A clear acrylic water bath is to be split into two halves that run at different temperatures. Design the wall between them; we build 120 baths a year. The bath's front and back walls are 320 mm apart. A plate that carries the glass vessels lies across the top, 193 mm above the bath's floor, and should find support on this wall too. Glass vessels of 107 mm outside diameter hang on both sides, their axes 70 mm from the wall's mid-plane. Water stands up to 156 mm deep at about 37 °C, and one half may be full while the other is empty. No water may pass, and the analyst looks through the bath.

The worst case is one half full and the other empty. Taken as a strip held only at its foot, the wall sees 1,000 × 9.81 × 0.156³ / 6 = 6.2 N m per metre of length. At 8 mm thick that is 0.6 MPa, and the strip would bow about 0.2 mm at the waterline. At 4 mm it would bow eight times as far, nearly 2 mm. The cemented ends make the real wall stiffer still.

I use cast acrylic, the bath's own material: it is clear, grows with the walls around it, and takes solvent cement along three edges for a watertight seam. The panel is a plain rectangle, 320 × 193 mm, routed so that its edges are square and cement without crazing. The top edge is level with the vessel plate's underside and carries it at mid-span. Between wall and glass 12.5 mm of water stays free on each side.

CAD program (build123d, mm):

```python
"""Bath divider."""

from build123d import *

TABLE_T = 15
TABLE_TOP = 290
BATH_FRONT = -178
BATH_BACK = 162
BATH_T = 10
BATH_FLOOR = 72
BATH_RIM = TABLE_TOP - TABLE_T
BATH_INSIDE = BATH_BACK - BATH_FRONT - 2 * BATH_T
DIVIDER_T = 8
ON_FLOOR = (Align.CENTER, Align.CENTER, Align.MIN)

with BuildPart() as wall:
    Box(DIVIDER_T, BATH_INSIDE, BATH_RIM - BATH_FLOOR - BATH_T, align=ON_FLOOR)

result = wall.part
```
